A hydraulic motor drives the sprocket of a crawler track directly, and this part holds the motor by its flange. The motor has a spigot 124.9 mm in diameter and 10 mm long, and an 18 mm flange, 140 mm square with its corners cut to a 180 mm circle, with four holes for M12 on a 160 mm circle, at 45° to the horizontal; its flange face lies 78.7 mm inboard of the track's middle. Around the axis stands a welded guard with an inner radius of 92.06 mm, whose two flanks close in by 3.5° each toward an end plate 150.3 mm ahead of the axis; the sprocket passes on 900 N m and, with a stone in the track, 23 kN across the shaft at the track's middle, and 240 are built a year.

The side pull sets the bolts: 23 kN × 78.7 mm = 1.8 kN m tips the motor, which puts about 7 kN on each of the two far bolts. Threads cut in the plate itself take that, and no nuts have to be held behind it.

I choose 12.7 mm S355. It is deeper than the 10 mm spigot, and an M12 × 30 bolt through the flange finds 12 mm of thread, one diameter.

The outline is laser-cut to follow the guard with 0.1 mm of play, so that the plate can be welded to it and to the end plate all round. The bead goes on the sprocket's side: the two rear corners of the motor's flange come within 2 mm of the guard, and a bead on the motor's side would hold the flange off the plate. Only 6 mm of metal lies outside the two rear bolt holes, and the guard backs it up there.

Welding would pull a finished bore out of round. The 125 mm seat and the four threads are therefore machined afterwards. A 0.5 mm bevel on the motor's side leads the spigot in.

The part in CadQuery (millimetres):

```python
"""Motor plate. Z is the sprocket's axis, and the end plate lies toward -X.
The face at z = 0 looks to the sprocket, 66 mm inboard of the track's middle; the motor's flange bears on the face at z = 12.7."""

from math import cos, radians, sin, tan
import cadquery as cq

SPROCKET_X = 566
THICK = 12.7
LEAD_IN = 0.5
M12 = (12, 1.75)
FRAME_TAIL = 403
HOOD_R = 100
HOOD_WALL = 7.94
HOOD_TAPER = 3.5
HOOD_REACH = SPROCKET_X - FRAME_TAIL - THICK
WELD_PLAY = 0.2
SPIGOT_D = 125
MOTOR_BOLT_CIRCLE = 160


def hood_outline(radius, reach):
    """A round end about the sprocket axis, with two flanks that close in toward the end plate."""
    lean = radians(HOOD_TAPER)
    start = (-radius * sin(lean), radius * cos(lean))
    end = (-reach, radius / cos(lean) - reach * tan(lean))
    return (
        cq.Workplane("XY")
        .moveTo(*start)
        .threePointArc((radius, 0), (start[0], -start[1]))
        .lineTo(end[0], -end[1])
        .lineTo(*end)
        .close()
    )


MOTOR_BOLTS = [(MOTOR_BOLT_CIRCLE / 2 * cos(radians(a)), MOTOR_BOLT_CIRCLE / 2 * sin(radians(a))) for a in range(45, 360, 90)]
MOTOR_PLATE_R = HOOD_R - HOOD_WALL - WELD_PLAY / 2

plate = (
    hood_outline(MOTOR_PLATE_R, HOOD_REACH)
    .moveTo(0, 0)
    .circle(SPIGOT_D / 2)
    .pushPoints(MOTOR_BOLTS)
    .circle(M12[0] / 2)
    .extrude(THICK)
)
# On the top face the spigot bore is the second radius, between the bolt holes and the round end
plate = plate.faces(">Z").edges(cq.selectors.RadiusNthSelector(1)).chamfer(LEAD_IN)

result = plate
```
